Inside a relay socket, a conductor joins a wire terminal to a spring fork that grips a relay pin. Coordinates are from the socket's centre, in the plane of the conductor.

- M3.5 terminal screw at (4.8, 17.6). A steel clamp plate 7.5 mm wide presses the wire on one face; a 6 mm square nut bears on the other. Clamping force is about 1,140 N.
- Locating peg, 1.8 mm across, at (4.8, 12).
- Fork centred at (3.34, 8.06), with a flat seat 1.4 x 2.6 mm to be joined on the wire side.
- Walls: x 0.5 and 9.1, and a diagonal along y = x + 0.7. It goes in past hooks at y 21.2.
- Height between support and ceiling: 0.8 mm.
- Carries 15 A continuously.
- Half the chambers are mirror images.
- 800,000 a year.

Half the chambers are mirrored, so I keep the conductor flat. Turned over, one blank then serves both hands, and a single die makes all 800,000.

Brass C260 conducts better than a spring bronze, and this piece does not have to spring. It is 0.8 mm thick, to fill the height between support and ceiling.

The strip is 8.4 mm wide, which nearly fills the chamber and gives the clamp plate a full seat. Its narrowest section is beside the 3.7 mm screw hole: (8.4 - 3.7) x 0.8 = 3.8 mm², or 4 A/mm² at 15 A. The screw passes freely, because the nut carries the thread.

A 1.9 mm hole fits the peg with 0.1 mm of play and also places the fork for welding. One corner is cut at 45° to follow the diagonal wall. Tin plating follows the weld and covers both pieces.

The part in build123d (millimetres):

```python
"""Inner contact."""

from math import cos, radians, sin
from build123d import *

CLOSE_FIT = 0.1
PITCH = 9.6
SCREW_Y = 17.6
PIN_CIRCLE = 17.45
PIN_NEAR, PIN_FAR = (PIN_CIRCLE / 2 * f(radians(22.5)) for f in (sin, cos))
PEG_D = 1.8
INNER_PEG = (PITCH / 2, 12)
OUTER_PEG = (12, 6.8)
STRIP, CORNER_R = 0.8, 0.4
PAD_W, PAD_FROM, PAD_TO, PAD_HOLE = 8.4, 14, 21.1, 3.7
LINK_X, LINK_FROM, LINK_KNEE, DIAGONAL = 15.8, 1.6, 11.2, 1
SET_IN, EAR_Y = 0.6, 20.2  # for the outer contact only, which is not built here
LEAF_W = 2.6


def strip_plan(outer):
    """Corners and holes of a contact strip in the upper right quarter. Turned over, it serves on the left."""
    x, peg = (1.5 * PITCH, OUTER_PEG) if outer else (PITCH / 2, INNER_PEG)
    left, right, end = x - PAD_W / 2, x + PAD_W / 2, PIN_FAR - LEAF_W / 2
    if outer:
        corners = [(end, LINK_FROM), (LINK_KNEE, LINK_FROM), (LINK_X, LINK_FROM + LINK_X - LINK_KNEE),
                   (LINK_X, PAD_FROM), (right - SET_IN, PAD_FROM), (right - SET_IN, EAR_Y - SET_IN), (right, EAR_Y),
                   (right, PAD_TO), (left, PAD_TO), (left, left - DIAGONAL), (end, end - DIAGONAL)]
    else:
        corners = [(left, end), (end - DIAGONAL, end), (right, right + DIAGONAL), (right, PAD_TO), (left, PAD_TO)]
    return corners, [((x, SCREW_Y), PAD_HOLE), (peg, PEG_D + CLOSE_FIT)]


outer = False

corners, holes = strip_plan(outer)
with BuildPart() as strip:
    with BuildSketch() as plan:
        Polygon(*corners, align=None)
        fillet(plan.vertices(), CORNER_R)
        for at, diameter in holes:
            with Locations(at):
                Circle(diameter / 2, mode=Mode.SUBTRACT)
    extrude(amount=STRIP / 2, both=True)

result = strip.part
```
